Each track frame of a slope mower has an opening in its 8 mm outer plate through which a fitter reaches the grease valve that tensions the track. Close that opening against mud and stones, so that it can be opened with one ordinary tool: it is 110 mm long and 40 high, with 18 mm corners, and has an M8 thread on its long axis 67 mm to each side of its centre. The track's edge runs 47 mm further out than the plate, and 600 are needed a year.

Nothing but mud and the odd stone loads this part, so a flat plate is enough. I cut it by laser from 3 mm S235 and powder coat it; at that thickness it stays flat without a folded edge.

The outline is a slot, 168 × 64 mm. It overlaps the opening by 12 mm above and below and by 29 mm at the ends, where the screws are. Round ends leave no corner for brush to catch, and a lost cover is easy to cut again.

Two 9 mm holes, 134 apart, take the M8 screws with room for coating and tolerance. Both screws take the same key. With low screw heads it stays well inside the track's edge.

CAD program (CadQuery, mm):

```python
"""Access cover."""

import cadquery as cq

LEFT, RIGHT = SIDES = (-1, 1)
CLEAR = {3: 3.4, 4: 4.5, 5: 5.5, 6: 6.6, 8: 9, 10: 11, 12: 13.5, 14: 15.5, 16: 17.5}
ACCESS_BOLTS = 134
COVER_T = 3


def make_access_cover():
    return (
        cq.Workplane("XY")
        .slot2D(ACCESS_BOLTS + 34, 64)
        .extrude(COVER_T)
        .pushPoints([(s * ACCESS_BOLTS / 2, 0) for s in SIDES])
        .circle(CLEAR[8] / 2)
        .cutThruAll()
    )


result = make_access_cover()
```
